Low branches and handling on the trailer will knock the corners of a robot's turning electronics box, and this part takes the knocks at two of them. The datum is the box's outer corner at the underside of its floor. The walls are 2 mm aluminium, 158.5 mm high, and each stops 4 mm short of the corner, where sealant fills the gap. They hold M5 nuts at heights 34 and 84, 128 mm from the corner on one wall and 82 mm on the other. The nearest other fitting on a wall starts 196 mm from the corner. The box's cover has a turned-down edge that hangs 3 mm off the walls, down to height 152, and begins 32 mm from the corner. A ledge 2 mm thick, welded to the guard, closes its lower end and comes off with it. The guard must come off when it is bent. Four are needed a year.

A knocked guard is thrown away, so it should be cheap and no harder than the box behind it: one piece of 2 mm aluminium 5052 with a single fold.

The thickness also comes from the cover. Its edge hangs 3 mm off the wall, so a 2 mm guard slips up behind it with 1 mm left, and rain from that edge runs down outside. Over the last 32 mm to the corner the cover has no such edge; rain can get behind the guard there, and the box's own sealant must keep it out.

The legs are 166 and 132 mm long. Each ends well past its screws and short of the next fitting, and spreads a blow over the wall instead of the box's edge. The guard is 156.5 mm high, from the top of the ledge to the top of the wall. Two 5.5 mm holes in each leg match the nuts, so it is changed from outside without opening the box.

The model, in CadQuery:

```python
"""Corner guard. Its origin is 578 mm below the brief's datum, and the box lies toward +x and +y."""

import cadquery as cq

CLEAR = {3: 3.4, 4: 4.5, 5: 5.5, 6: 6.6, 8: 9, 10: 11}
SHEET, COVER_T, BEND_R = 2, 1.5, 2              # walls and guard, the box's cover, and the fold's inside radius
GASKET_GAP = 2
BOX_HALF = 400
BOX_Z = 578
DECK_Z = 740
BOX_TOP = DECK_Z - COVER_T - GASKET_GAP
GUARD_LEGS = (166, 132)
GUARD_BOLTS = (272, 318)
GUARD_BOLT_Z = [612, 662]


def corner_wrap(leg_y, leg_x, z0):
    """A bent sheet around the box's corner, from z0 to the top of the box."""
    outer_r = BEND_R + SHEET
    return (
        cq.Workplane("XY", origin=(0, 0, z0))
        .moveTo(-SHEET, leg_y - SHEET)
        .lineTo(-SHEET, BEND_R)
        .tangentArcPoint((outer_r, -outer_r))
        .lineTo(leg_x - SHEET, -SHEET)
        .lineTo(leg_x - SHEET, 0)
        .lineTo(BEND_R, 0)
        .tangentArcPoint((-BEND_R, BEND_R))
        .lineTo(0, leg_y - SHEET)
        .close()
        .extrude(BOX_TOP - z0)
    )


holes_along_y = (
    cq.Workplane("YZ")
    .pushPoints([(BOX_HALF - GUARD_BOLTS[0], z) for z in GUARD_BOLT_Z])
    .circle(CLEAR[5] / 2)
    .extrude(-SHEET)
)
holes_along_x = (
    cq.Workplane("XZ")
    .pushPoints([(BOX_HALF - GUARD_BOLTS[1], z) for z in GUARD_BOLT_Z])
    .circle(CLEAR[5] / 2)
    .extrude(SHEET)
)

guard = corner_wrap(*GUARD_LEGS, BOX_Z + SHEET).cut(holes_along_y).cut(holes_along_x)

result = guard
```
